- Lines the legs of the clamps that hold a grab rail on a bathtub's wall; each rail has four.
- Seat: a flat, plated steel leg, 31.75 mm wide, flat for 130 mm up from its tip. The tip is rounded to a 17 mm radius, and the pad's end is flush with it.
- Other side: an enamelled wall, flat, up to 3 degrees out of parallel with the leg.
- Load: 250 N of steady pressure for months. Friction on the wall must hold the rail against upward pulls of up to 200 N, even with soap.
- Steel must stay at least 3 mm from the enamel.
- Warm water, soap and bath cleaner.
- 120,000 a year.

EPDM rubber stands up to warm water and soap, and gives a little under load. On a wall out of parallel, the leg's flexing must do the rest. The pad is a plain strip, die-cut from 4 mm sheet and cemented on, so at this number it needs only a simple cutting die and no mould.

It is 112 mm long, which uses most of the flat leg. Its area of about 3,270 mm² spreads 250 N to 0.08 MPa, gentle on rubber and enamel alike.

An upward pull of 200 N on the rail puts 50 N on each of its four pads, so at 250 N of pressure the friction coefficient must be at least 0.2. Soap can bring smooth rubber on wet enamel below that, so the grip is not yet proven. Before the cutting die is ordered, a clamped rail must be pulled upward with 200 N on a soaped wall; if it slips, this plain face will not do.

The width of 31 mm leaves almost 0.4 mm of steel showing on each side, so no edge overhangs where it could be peeled off. The ends are full half-rounds of 15.5 mm radius. They sit inside the leg's rounded tip and have no corners to lift. Both ends are alike, so the pad fits any leg either way round.

CAD program (OpenSCAD, mm):

```openscad
// Jaw pad.

$fn = 96;

pad_w = 31;
pad_t = 4;
jaw_pad_l = 112;

linear_extrude(pad_t)
    hull()
        for (x = [-1, 1])
            translate([x * (jaw_pad_l - pad_w) / 2, 0])
                circle(d = pad_w);
```
